This cover closes the roof opening over the robot's electronics. Datum: the top of the squeezed roof seal; y runs rearward from the robot's centre.

- The seal's frame is 312 wide, from y −292 to 314, 12 broad. An upstand inside it, 280 wide, from y −274 to 298, rises 6.5.
- A mast plate, 170 wide, from y −197 to 220, has its top at 107.3, with M4 threads at x ±55, y −57 and 210. Leads and the scanner's screws pass through its opening, 94 wide, from y −175 to 175.
- A pedestal stands on the cover: 160 wide, y −69 to 221, on a foam frame 164 wide, from y −71 to 223, 6 broad. Posts, 14 across, rise into it at x ±68, y 16 and 120.
- A scanner, 104 across, sits at y −143, with M4 threads at x ±35 and its lead in the middle.
- A lamp with a 22 mm barrel looks ahead.

The sides are separate flat plates, 1.2 thick, that lean inwards and are welded in. Over their outsides they measure 302 at the datum and 212 at 108.5. Rain and sun. 100 a year.

I bend the hood from one sheet of 1.2 mm 5052, with all bends running across the robot. The leaning side plates then stay flat and close it by welding, which avoids a drawn shape and its tools.

The flat top lies on the mast plate, 108.5 mm up, and four M4 screws there pull the foot on to the roof seal. The top runs from y −205 to 286, so the scanner's base has almost 9 mm of flat ahead of it before the bend. From there the front slopes down to y −287, outside the upstand, and carries the lamp in a 22.5 mm hole. At the rear a short bevel leads to an upright wall at y 309.

A 152 × 251 mm opening lets posts and leads into the pedestal. At the sides it clears the posts by 1 mm and ends flush with the inside of the pedestal's foam frame, which so lies wholly on the sheet. The scanner has a 30 mm hole for its lead and two for its screws.

The model, in build123d:

```python
"""Hood. z is measured from the ground; the brief's datum lies at HOOD_BOTTOM, z = 608.5."""

import math
from functools import cache
from build123d import *

TILT_Z = 992
CLEARANCE = {3: 3.4, 4: 4.5, 5: 5.5, 6: 6.6, 8: 9}  # ISO 273 medium
PANEL_HOLE = 22.5
SHEET, THIN = 2, 1.2  # thickness and inside radius of bent pieces: frame, panels
SHELL_TOP = 601
SHELL_HALF = 300
PANEL_T = 1.5
HOOD_TOP, HOOD_HALF, HOOD_TOP_HALF = 717, 151, 106
HOOD_GAP = 6
HOOD_BOTTOM = SHELL_TOP + PANEL_T + HOOD_GAP
HOOD_SIDE = [(309, HOOD_BOTTOM), (309, 697), (286, HOOD_TOP), (-205, HOOD_TOP), (-287, HOOD_BOTTOM)]
HOOD_SCREWS = [(x, y) for x in (-55, 55) for y in (-57, 210)]
LAMP_Z = 662
SCANNER_Y = -143
SCANNER_SCREWS = [(-35, 0), (35, 0)]
MAST_TOP = HOOD_TOP - THIN
PEDESTAL_HALF = 80
X, Y, Z = Vector(1, 0, 0), Vector(0, 1, 0), Vector(0, 0, 1)
CUT = Mode.SUBTRACT


def outline(points):
    """A closed sketch through points; a third number rounds that corner."""
    at = [Vector(p[0], p[1]) for p in points]
    corners = []
    for i, p in enumerate(points):
        radius = p[2] if len(p) > 2 else 0
        a, b = (at[i - 1] - at[i]).normalized(), (at[(i + 1) % len(at)] - at[i]).normalized()
        half = math.radians(a.get_angle(b)) / 2
        back = radius / math.tan(half)
        middle = at[i] + (a + b).normalized() * (radius / math.sin(half) - radius) if radius else None
        corners.append((at[i] + a * back, middle, at[i] + b * back))
    with BuildSketch() as sketch:
        with BuildLine():
            for (start, middle, end), (following, _, _) in zip(corners, corners[1:] + corners[:1]):
                if middle is not None:
                    ThreePointArc(start, middle, end)
                if (following - end).length > 1e-6:
                    Line(end, following)
        make_face()
    return sketch.sketch


def rect(w, h, r=0, at=(0, 0)):
    return [(at[0] + a * w / 2, at[1] + b * h / 2, r) for a, b in ((-1, -1), (1, -1), (1, 1), (-1, 1))]


def beside(points, by, closed=False):
    """The line that runs so far to the left of points."""
    at, out = [Vector(p[0], p[1]) for p in points], []
    for i, p in enumerate(at):
        before = p - at[i - 1] if closed or i else at[1] - p
        after = at[(i + 1) % len(at)] - p if closed or i < len(at) - 1 else before
        a, b = Z.cross(before.normalized()), Z.cross(after.normalized())
        q = p + (a + b) * (by / (1 + a.dot(b)))
        out.append((q.X, q.Y))
    return out


def folded(points, t=SHEET, r=SHEET):
    """The section of a sheet that lies to the left of points and is bent to inside radius r."""
    left = [(b[0] - a[0]) * (c[1] - b[1]) > (b[1] - a[1]) * (c[0] - b[0]) for a, b, c in zip(points, points[1:], points[2:])]
    near, far = [0, *(r + t * k for k in left), 0], [0, *(r + t * (not k) for k in left), 0]
    return [(*p, q) for p, q in zip(points, near)] + [(*p, q) for p, q in zip(beside(points, t), far)][::-1]


def spots(way, level, points):
    """Places on the face at that level which looks along way; points are (y, z), (x, z) or (x, y)."""
    k = [abs(c) for c in way].index(1)
    return [Plane(origin=(*p[:k], level, *p[k:2]), z_dir=way).location for p in points]


def prism(along, points, start, end, mode=Mode.ADD):
    """Extrudes an outline, or a sketch, from start to end along X, Y or Z."""
    plane = Plane.YZ.offset(start) if along is X else Plane.XZ.offset(-start) if along is Y else Plane.XY.offset(start)
    sketch = outline(points) if isinstance(points, list) else points
    extrude(plane * sketch, amount=abs(end - start), dir=along * math.copysign(1, end - start), mode=mode)


def rod(places, d, length, mode=Mode.ADD):
    with Locations(*places):
        Cylinder(d / 2, length, align=(Align.CENTER, Align.CENTER, Align.MAX), mode=mode)


def drill(places, d, depth):
    rod(places, d, depth, CUT)


def saddle(profile, half, plan=None):
    """A thin sheet, bent across x to that side view, that fits between two walls; half(y, z) is half the room between them, plan its whole outline from above."""
    at, inner = [Vector(0, *p) for p in profile], [Vector(0, *p) for p in beside(profile, THIN)]
    ways = [(b - a).normalized() for a, b in zip(at, at[1:])]
    flats = [0, *(2 * THIN * math.tan(math.radians(a.get_angle(b)) / 2) + 0.4 for a, b in zip(ways, ways[1:])), 0]
    widths = [min(half(q.Y, q.Z) for q in (p, behind, p - before * flat, p + after * flat))
              for p, behind, flat, before, after in zip(at, inner, flats, ways[:1] + ways, ways + ways[-1:])]
    wide = SHELL_HALF
    prism(X, folded(profile, THIN, THIN), -wide, wide)
    for k, way in enumerate(ways):
        if way.Z or not plan:
            length, facet = (at[k + 1] - at[k]).length, Plane(origin=at[k], x_dir=X, z_dir=X.cross(way))
            edge = [(widths[k], flats[k]), (widths[k + 1], length - flats[k + 1]), (widths[k + 1], length + 0.1), (wide, length + 0.1), (wide, -0.1), (widths[k], -0.1)]
            for s in (-1, 1):
                extrude(facet * outline([(s * x, y) for x, y in edge]), amount=1.4 * THIN, both=True, mode=CUT)
    if plan:
        prism(Z, plan, 0, TILT_Z, Mode.INTERSECT)


def moved(points, x, y):
    return [(p[0] + x, p[1] + y, *p[2:]) for p in points]


HOOD_LEAN = math.atan2(HOOD_HALF - HOOD_TOP_HALF, HOOD_TOP - HOOD_BOTTOM)
HOOD_SLOPE = (Vector(0, *HOOD_SIDE[-2]) - Vector(0, *HOOD_SIDE[-1])).normalized()
LAMP_PLACE = [Plane(origin=Vector(0, *HOOD_SIDE[-1]) + HOOD_SLOPE * ((LAMP_Z - HOOD_BOTTOM) / HOOD_SLOPE.Z), x_dir=X, z_dir=X.cross(HOOD_SLOPE)).location]


@cache
def make_hood():
    with BuildPart() as part:
        saddle(HOOD_SIDE, lambda y, z: HOOD_HALF - (z - HOOD_BOTTOM) * math.tan(HOOD_LEAN) - THIN / math.cos(HOOD_LEAN))
        drill(LAMP_PLACE, PANEL_HOLE, THIN)
        # openings under the pedestal and the scanner
        prism(Z, rect(2 * PEDESTAL_HALF - 8, 251, 3, (0, 76.5)), MAST_TOP, HOOD_TOP, CUT)
        drill(spots(Z, HOOD_TOP, [(0, SCANNER_Y)]), 30, THIN)
        drill(spots(Z, HOOD_TOP, HOOD_SCREWS + moved(SCANNER_SCREWS, 0, SCANNER_Y)), CLEARANCE[4], THIN)
    return part.part


result = make_hood()
```
